An artificial hand needs a gripping surface on its palm. Positions are forward of the wrist face and from the hand's axis.

- Frame: a flat underside 15.5 mm below the axis. It has 3 mm holes, 6.5 mm deep, at 68 forward / 18.3 to the thumb side, 58 / 0.9 and 62 / 18 to the little-finger side.
- Hand's outside: 18.5 mm below the axis and 42 mm to each side at 68 forward; 21.5 and 37.5 mm at 40 forward.
- The heel cover starts at 42 forward. The back cover's edge falls from 1 mm above the axis at 63 forward to 7.5 mm below at 42.
- Finger axes lie 85 to 94 forward; leave 12 mm behind each free, over a finger's width of 16 mm.
- Above its underside, the frame has cheeks that fill the hand's sides as far as 15 mm behind the axes of the index and little fingers. The little finger's cheek runs into the frame's edge, 7.4 mm outside that finger's axis, with a radius of 4.2 mm.
- Drives run along both edges, from 30 mm off the axis at the knuckles, converging by 5 and 6.5 degrees toward the wrist. Above the frame's underside, keep 7.6 mm outside their axes free, as far as 44 mm behind the finger axes.
- In the key grip the thumb lies beside the palm, and its folded rubber gaiter needs a hollow of 16.4 mm radius in the hand's outside. The hollow's axis passes 42.9 mm to the thumb side and 29.3 mm below the hand's axis at 42 forward, 47.1 and 30.4 mm at 56 forward.
- Objects press with over 80 N and must not slip.
- 150 a year.

Grip and a soft landing call for rubber, here NBR pressed in a mould.

The pad fills the space between the frame's flat underside and the hand's outline. That makes it 3 mm thick near the fingers and nearly 6 mm at the heel, with the frame behind it to take the pressure. Flaps 1.8 mm thick go up both sides to the back cover, and they are relieved inside where the edge drives need room.

Where flap and palm meet, that relief comes close to the hand's outline. A pad that kept to the outline would have a skin of only about 0.25 mm there on the thumb side, 73 and 44 mm forward, and behind the little finger the relief would break through for the first 1.5 mm. Such a skin tears as the pad leaves the mould. So the relief stops at the hand's outline, and from the pad's front end back to 60 mm forward the rubber stands 0.6 mm proud of that outline along this edge, so that at least 0.6 mm remains. At 44 mm forward it can't stand proud, because it would fill the hollow for the thumb's gaiter, which passes only about 0.25 mm from the room kept for the drive. There the pad has a slit along the edge, 1.2 mm wide and round at its front end, from 46.5 mm forward to the pad's rear end, which takes away all rubber thinner than 0.6 mm.

Seven grooves cross the palm about 4.4 mm apart, closing to 3.7 mm at the little finger's side. They are 1.3 mm wide and 0.7 mm deep, which gives objects edges to catch on and leaves about 2.3 mm of rubber under them in the middle of the palm, near the fingers. A band along each flap is sunk by the same 0.7 mm. Three narrow tongues reach forward between the fingers.

Soft rubber is hard to place while the glue is wet. Three cones, 2.5 mm high, drop into the frame's holes and locate it.

The model, in CadQuery:

```python
"""Palm pad, in the hand's frame: origin on the hand's axis at the wrist face, forward is -x, the thumb side is -y, and z points out of the back of the hand."""

import math
import cadquery as cq

FAR = 120
KNUCKLES = {"index": (-88.5, -30, 5, 5), "middle": (-94, -10, 10.5, 1.5), "ring": (-90, 10, 8, -2.5), "little": (-85, 30, 4, -6.5)}  # x, y, z, fan
SWING_Y, SWING_Z = -15.5, -22.5  # the axis on which the thumb swings across the palm
THUMB_LEAN, THUMB_SWING = 8, 68
THUMB_X, THUMB_DROP, THUMB_SLOPE = -15, 20, 42
KEY_FLEXION, KEY_HOLLOW = 25, 16.4  # where the swung thumb meets the side of the index finger
LIP_REAR = 15
HOUSING_REAR = 58.3
PALM_ROWS = [(-96, -42, 42, -18.5, 24.6, (2.9, 5), 4), (-68, -42, 42, -18.5, 24.6, (2.9, 5), 4), (-56, -40.5, 40.5, -19.5, 25.4, (2.9, 4.8), 3),
             (-40, -37.5, 37.5, -21.5, 25.4, (2.8, 4.6), 2), (-26, -33.5, 33.5, -24, 25.2, (2.5, 3.5), 1), (-18, -29, 29, -25, 25, (2.15, 2.4), 0),
             (-11, -25, 25, -25, 25, (2, 2), 0), (1, -25, 25, -25, 25, (2, 2), 0)]
WALL, SEAM = 1.8, 0.15
HEEL_X = -42
PARTING_Z = -8
PAD_TOP = ((-100, 2.5), (-63, 1, 20), (HEEL_X, PARTING_Z + 0.5))
PAD_RIBS = 7
PAD_PITCH = 4.4
GROOVE_DEPTH = 0.7
FLAP_BAND = ((-68, 0.2), (-63.3, 0, 10), (-43.4, -8.1), (-43.4, -10.6), (-63, -2.8, 4), (-66, -2.6, 1), (-66, -10.2), (-68, -10.2))  # sunk along the top and the front of each flap
PAD_TONGUES, TONGUE_R = ((-78.2, -19.2), (-79, -0.2), (-74.6, 18.9)), 1.3  # their tips, between the fingers
FLOOR_UNDER = -15.5
POCKET_R = 4.2
PAD_STUDS = ((-68, -18.3), (-58, 0.9), (-62, 18))
EDGE, EDGE_TOP, EDGE_RISE = (-80, -60, 34, 50), -12, 0.6  # on both sides the pad stands proud here, over the edge drives' room: x and y, from and to
SLIT, SLIT_ANGLE = (-28.4, -20, 0.6), 221.4  # between that room and the gaiter's hollow, in the key grip's frame: ends and radius


def turn(axis, angle, at=(0, 0, 0)):
    return cq.Location(at, axis, angle)


X_AXIS, Y_AXIS, Z_AXIS = (1, 0, 0), (0, 1, 0), (0, 0, 1)
FINGERS = [turn(Z_AXIS, fan, (x, y, z)) for x, y, z, fan in KNUCKLES.values()]
SWING = turn(X_AXIS, -THUMB_LEAN, (0, SWING_Y, SWING_Z))
FLEXION = turn(Y_AXIS, -THUMB_SLOPE, (THUMB_X, 0, -THUMB_DROP)) * turn(X_AXIS, 180)
KEY_GRIP = SWING * turn(X_AXIS, -THUMB_SWING) * FLEXION * turn(Y_AXIS, -KEY_FLEXION)


def plan(finger, x, y, *radius):
    """A point of a finger's frame, seen from above in the hand's frame."""
    p = (FINGERS[finger] * cq.Location((x, y, 0))).toTuple()[0]
    return (p[0], p[1], *radius)


def level(z, frame=cq.Location((0, 0, 0))):
    """A workplane at height z of a frame."""
    return cq.Workplane(cq.Plane(frame * cq.Location((0, 0, z))))


def outline(sketch, *corners):
    """A polygon of (x, y) or (x, y, corner radius)."""
    points = [cq.Vector(c[0], c[1]) for c in corners]
    for k, (p, corner) in enumerate(zip(points, corners)):
        start = p
        if len(corner) == 3:
            u, v = (points[k - 1] - p).normalized(), (points[(k + 1) % len(points)] - p).normalized()
            half, r = math.acos(u.dot(v)) / 2, corner[2]
            start, end = p + u * (r / math.tan(half)), p + v * (r / math.tan(half))
            middle = p + (u + v).normalized() * (r / math.sin(half) - r)
        sketch = sketch.lineTo(start.x, start.y) if k else sketch.moveTo(start.x, start.y)
        if len(corner) == 3:
            sketch = sketch.threePointArc((middle.x, middle.y), (end.x, end.y))
    return sketch.close()


def centred(*corners):
    """Extrudes a side view (x, z) across the whole hand."""
    return outline(cq.Workplane("XZ", origin=(0, FAR / 2, 0)), *corners).extrude(FAR)


def rib(x, y0, y1, z0, z1, above, below, mid):
    """The outline across x: 2 is an ellipse, 3 full, 6 nearly square."""
    y, half, edges = (y0 + y1) / 2, (y1 - y0) / 2, []
    for high, power in ((z1 - mid, above), (z0 - mid, below)):
        turns = [k * math.pi / 200 for k in range(201)]
        reach = [(abs(math.cos(t)) ** power + abs(math.sin(t)) ** power) ** (-1 / power) for t in turns]
        fine = [(x, y + half * r * math.cos(t), mid + high * r * math.sin(t)) for t, r in zip(turns, reach)]
        run = [0]
        for a, b in zip(fine, fine[1:]):
            run.append(run[-1] + math.dist(a, b))
        points = [fine[0]]
        for k in range(1, 12):
            s = run[-1] * k / 12
            i = sum(d <= s for d in run) - 1
            points.append([a + (b - a) * (s - run[i]) / (run[i + 1] - run[i]) for a, b in zip(fine[i], fine[i + 1])])
        points.append(fine[-1])
        ways = [cq.Vector(0, 0, s * math.copysign(run[-1] / 12, high)) for s in (1, -1)]
        edges.append(cq.Edge.makeSpline([cq.Vector(*p) for p in points], ways, parameters=list(range(13)), scale=False))
    return cq.Wire.assembleEdges(edges)


def faired(rows, wall=0.0, count=20):
    """Rows at even steps on curves that never overshoot the given ones, set in by wall."""
    rows = [(r[0], r[1] + wall, r[2] - wall, r[3] + wall, r[4] - wall, *r[5], r[6]) for r in rows]
    steps = [math.hypot(b[0] - a[0], max(abs(v - u) for u, v in zip(a[1:5], b[1:5]))) for a, b in zip(rows, rows[1:])]
    rates = [[(v - u) / h for u, v in zip(a, b)] for a, b, h in zip(rows, rows[1:], steps)]
    slopes = [rates[0], *([2 * p * q / (p + q) if p * q > 0 else 0 for p, q in zip(a, b)] for a, b in zip(rates, rates[1:])), rates[-1]]
    out = []
    for i in range(count):
        s, k = i * sum(steps) / (count - 1), 0
        while k < len(steps) - 1 and s > steps[k]:
            s, k = s - steps[k], k + 1
        t, h = s / steps[k], steps[k]
        out.append([(1 + 2 * t) * (1 - t) ** 2 * a + t * (1 - t) ** 2 * h * p + t * t * (3 - 2 * t) * b + t * t * (t - 1) * h * q for a, b, p, q in zip(rows[k], rows[k + 1], slopes[k], slopes[k + 1])])
    return out


def palm(wall=0.0):
    skin = cq.Workplane(obj=cq.Solid.makeLoft([rib(*r) for r in faired(PALM_ROWS, wall, count=26)]))
    across_grip = cq.Plane(KEY_GRIP * cq.Location(cq.Plane.named("YZ", (-60, 0, 0))))
    return skin.cut(cq.Workplane(across_grip).circle(KEY_HOLLOW + 0.7 * wall).extrude(61))  # room for the folded gaiter in the key grip


def pad_skin():
    """The palm's outside with the pad's raised edges and grip grooves."""
    x0, x1, y0, y1 = EDGE
    skin, raised = palm(), palm(-EDGE_RISE)
    for y in (-y1, y0):
        edge = cq.Workplane("XY", origin=(x0, y, -40)).box(x1 - x0, y1 - y0, EDGE_TOP + 40, centered=False)
        skin = skin.union(raised.intersect(edge))
    grooves = centred(*FLAP_BAND)
    for k in range(PAD_RIBS):
        x, bow = HEEL_X - 3.5 - k * PAD_PITCH, k / (PAD_RIBS - 1)
        line = [(x + bow, -31), (x - 1, -12, 60), (x + 0.5 + 4 * bow, 31)]
        grooves = grooves.union(outline(level(-40), *line, *((p[0] + 1.3, *p[1:]) for p in line[::-1])).extrude(29))
    return skin.cut(grooves.cut(palm(GROOVE_DEPTH)))


def pad_room():
    under = cq.Workplane("XY", origin=(-FAR, -50, -40)).box(FAR + 10, 100, FLOOR_UNDER + 40, centered=False)
    room, hand = palm(WALL).cut(under), palm()
    for k, bed in ((0, ((0, 0), (HOUSING_REAR + 3, 0), (44, -7.6), (0, -7.6))),
                   (3, ((0, 0), (52, 0), (52, 7.6), (LIP_REAR + 0.1, 7.6, POCKET_R), (LIP_REAR + 0.1, 13), (0, 13)))):
        z = FLOOR_UNDER - FINGERS[k].toTuple()[0][2]
        relief = outline(level(z, FINGERS[k]), *bed).extrude(-10 - z)
        room = room.union(relief.intersect(hand))  # the relief stops at the hand's outline
    return room


def pad_plan():
    line = [plan(0, LIP_REAR + SEAM, -18), plan(0, LIP_REAR + SEAM, 2, 20), plan(1, LIP_REAR + SEAM, 0, 20), plan(2, LIP_REAR + SEAM, 2, 20), plan(3, LIP_REAR + SEAM, -3, 20), plan(3, LIP_REAR + SEAM, 18)]
    return [*line, (20, line[-1][1]), (20, line[0][1])]


def pad_reach():
    """What the rubber pad covers: the palm, and a flap up each side."""
    reach = centred(*PAD_TOP, (HEEL_X, -40), (PAD_TOP[0][0], -40))
    reach = reach.intersect(outline(level(-50), *pad_plan()).extrude(70))
    for x, y in PAD_TONGUES:
        reach = reach.union(level(-40).center(x + 3, y).slot2D(6 + 2 * TONGUE_R, 2 * TONGUE_R).extrude(FLOOR_UNDER + 40))
    return reach


def pad_stud():
    """Short cone that locates the pad while it is bonded."""
    profile = outline(cq.Workplane("XZ"), (0, FLOOR_UNDER - 0.5), (1.45, FLOOR_UNDER - 0.5), (1.45, FLOOR_UNDER), (1.2, FLOOR_UNDER + 2.5, 0.5), (0, FLOOR_UNDER + 2.5))
    return profile.revolve(360, (0, 0, 0), (0, 1, 0))


pad = pad_skin().intersect(pad_reach()).cut(pad_room())

a, b, r = SLIT
slit = level(15, KEY_GRIP * turn(X_AXIS, SLIT_ANGLE)).center((a + b) / 2, 0).slot2D(b - a + 2 * r, 2 * r).extrude(5)
pad = pad.cut(slit)  # takes away the skin that would tear

stud = pad_stud()
for x, y in PAD_STUDS:
    pad = pad.union(stud.translate((x, y, 0)))

result = pad
```
